An air cylinder beside a carton conveyor presses on one empty cardboard carton to hold it while others move off. Design the piece that touches the carton; 30 a year. Datum is the cylinder's axis, which is horizontal and square to the carton's side. The push is 480 N at most, over a 10 mm stroke in about 0.05 s. The piece works through a notch in a 3 mm guide rail. The notch is 124 mm long, centred on the axis, starts 22 mm below it and is open at the top. When retracted, nothing may stand proud of the rail's inner face. The rod's end sleeve, 14 mm across, then lies 21 mm behind that face. The rod has an M8 thread and is free to turn.

Cardboard dents under a small foot, so the push is spread. A face 120 × 40 mm brings 480 N down to 0.1 MPa.

The block must also stop the rod from turning. At 120 mm long it has 2 mm of play at each end of the notch and 2 mm below, so the notch guides it without jamming.

It is 20 mm thick, which puts its face 1 mm behind the rail when retracted. In 6061 aluminium it weighs 0.25 kg, light enough for the 0.05 s stroke. It is sawn from flat bar.

One 9 mm hole takes the M8 screw. Its counterbore, 15 mm wide and 9 mm deep, sinks the 8 mm head below the face, so it cannot mark the carton. That leaves 11 mm of metal under the head.

The model, in FreeCAD:

```python
"""Brake pad.

Z is the cylinder's axis and points at the carton; the face that touches it is at z = 0. X runs along the conveyor and Y is up.
"""

import FreeCAD as App
import Part
from FreeCAD import Vector

CLEAR = {4: 4.5, 5: 5.5, 6: 6.6, 8: 9, 10: 11, 12: 13.5, 14: 15.5}  # ISO 273, medium
COUNTERBORE = {6: (11, 6.5), 8: (15, 9), 10: (18, 11)}  # for ISO 4762 heads
BRAKE_PAD = (120, 40, 20)


def holes(shape, points, d, depth=None):
    """Holes from the face at z = 0, through all if no depth is given."""
    if depth is None:
        depth = shape.BoundBox.ZLength + 1
    for x, y in points:
        shape = shape.cut(Part.makeCylinder(d / 2, depth, Vector(x, y, 0), Vector(0, 0, -1)))
    return shape


def counterbores(shape, points, d):
    shape = holes(shape, points, CLEAR[d])
    return holes(shape, points, *COUNTERBORE[d])


def make_brake_pad():
    length, width, height = BRAKE_PAD
    pad = Part.makeBox(length, width, height, Vector(-length / 2, -width / 2, -height))
    return counterbores(pad, [(0, 0)], 8)


result = make_brake_pad()
Part.show(result)
```
